- Holds a small servo's screw in its frame against forward pull.
- Datum: outer face of the frame's rear bearing boss; mm, rearward positive.
- Boss: nylon, 2.6 in diameter, bore 0.86.
- Screw: stainless journal, 0.82 in diameter, ending at 0.94 with a 0.1 chamfer. It turns with the collar at 7,400 rpm.
- The bearing face sits at 0.09 with the screw in mid float. The total float of 0.18 is set as the collar goes on, so the depth must be free to vary.
- Thrust: 2.2 N running, up to 10 N at stall. Friction here costs motor torque.
- Room: the board lies 2.7 below the axis.
- Quantity: 200,000 a year.

A press fit holds this without a thread or a clip, and lets the assembler stop at any depth. I turn it from C360 brass, which the steel journal can size as it is driven in, and nickel plate it. The bore is 0.80 mm, so the interference is 0.02 mm. I estimate at least 40 N of grip against the 10 N at stall, to be confirmed by pull tests.

The bore is 0.95 mm deep and the journal enters 0.85 mm, so the shim sets the float and not the bottom of the hole.

Only a neck 1.3 mm across and 0.3 mm long touches the boss. Its mean radius is about 0.6 mm; the full 2.1 mm body would rub further out and take more torque. The body is 1.0 mm long with a closed end and chamfered edges, well clear of the board.

CAD program (OpenSCAD, mm):

```openscad
// Collar. A closed cap; its neck bears on the rear boss.
//
// z = 0 is the neck's bearing face, which sits at 0.09 from the brief's datum in mid float; rearward is -z.

$fn = 96;

grip = 0.02;
journal_d = 0.82;
tip_chamfer = 0.1;
collar_d = 2.1;
collar_l = 1.0;
neck_d = 1.3;
neck_l = 0.3;
collar_bore = journal_d - grip;  // the journal is driven in and sizes the brass; it holds 40 N at least, against 10 N at stall
collar_depth = 0.95;
drill_point = 140;

module collar() {
    length = neck_l + collar_l;
    point_l = collar_bore / 2 / tan(drill_point / 2);

    rotate_extrude()
        polygon([
            // outside, from the closed end to the neck
            [0, -length],
            [collar_d / 2 - tip_chamfer, -length],
            [collar_d / 2, -length + tip_chamfer],
            [collar_d / 2, -neck_l - tip_chamfer],
            [collar_d / 2 - tip_chamfer, -neck_l],
            [neck_d / 2, -neck_l],
            [neck_d / 2, 0],
            // bore, from its mouth to the drill point
            [collar_bore / 2 + tip_chamfer, 0],
            [collar_bore / 2, -tip_chamfer],
            [collar_bore / 2, -collar_depth],
            [0, -collar_depth - point_l]
        ]);
}

collar();
```
